Over each brush of a servo motor goes a cover that keeps out dust and splashed water and can be pulled off by hand, without tools, each time the brush is checked. It fits on a round plastic head that stands 9 mm above the floor of a 27 mm wide recess: the head is 20 mm in diameter at its foot and 19.7 mm at the top, above a neck of 18.8 mm that is 1.5 mm high. The motor's surface is warm, and 12,000 covers are needed a year.

Rubber can seal, hold itself on and come off by hand, so the cover is one EPDM moulding with no separate fastener. EPDM bears warmth and water.

The inside is 0.8 mm smaller than the head and neck, a stretch of about 4 percent. A bead at the mouth closes to 18 mm in the neck and catches behind the 20 mm head. The same elasticity lets the moulding come off its core despite the undercut.

The outside is 25 mm in diameter, with a lip of 25.6 mm, 1 mm high, that widens the face on the recess floor. This leaves 0.7 mm to the recess wall before fitting; the neck then spreads the lip by about 0.3 mm all round, so 0.4 mm is left in place, which still clears. The cover is 11.2 mm high, with 2.2 mm of rubber over the middle of the head and a crowned top. Two finger flats, 22 mm apart, start 2 mm above the floor and give a grip.

CAD program (build123d, mm):

```python
"""Brush cover. A rubber cap, crowned like the housing, with a sealing lip and two finger flats; it is stretched over the holder's head, and its bead catches behind it."""

from math import radians, tan
from build123d import *

EDGE = 0.5
LEAD_IN = 0.3
DRAFT = 1
HEAD_D = 20
HEAD_L = 9
NECK_D = 18.8
NECK_L = 1.5
COVER_D, COVER_H, COVER_CROWN, COVER_EDGE, COVER_FLATS, COVER_RIM = 25, 11.2, 45, 3, 22, 2
COVER_LIP_D, COVER_LIP_H = 25.6, 1
COVER_STRETCH = 0.8
ON_BASE = (Align.CENTER, Align.CENTER, Align.MIN)

with BuildPart() as cover:
    Cylinder(COVER_D / 2, COVER_H + 1, align=ON_BASE)
    with Locations((0, 0, COVER_H - COVER_CROWN)):
        Cylinder(COVER_CROWN, 2 * COVER_D, rotation=(0, 90, 0), mode=Mode.INTERSECT)
    fillet(cover.faces().sort_by(Axis.Z)[-1].edges(), COVER_EDGE)
    with Locations((0, 0, COVER_RIM)), PolarLocations(COVER_FLATS / 2, 2):
        Box(COVER_D, COVER_D, COVER_H, align=(Align.MIN, Align.CENTER, Align.MIN), mode=Mode.SUBTRACT)
    Cylinder(COVER_LIP_D / 2, COVER_LIP_H, align=ON_BASE)
    bead, grip = (NECK_D - COVER_STRETCH) / 2, (HEAD_D - COVER_STRETCH) / 2
    top = grip - HEAD_L * tan(radians(DRAFT))
    with BuildSketch(Plane.XZ):
        Polygon((0, 0), (bead + EDGE, 0), (bead, EDGE), (bead, NECK_L - LEAD_IN), (grip, NECK_L),
                (top, HEAD_L - EDGE), (top - EDGE, HEAD_L), (0, HEAD_L), align=None)
    revolve(axis=Axis.Z, mode=Mode.SUBTRACT)

result = cover.part
```
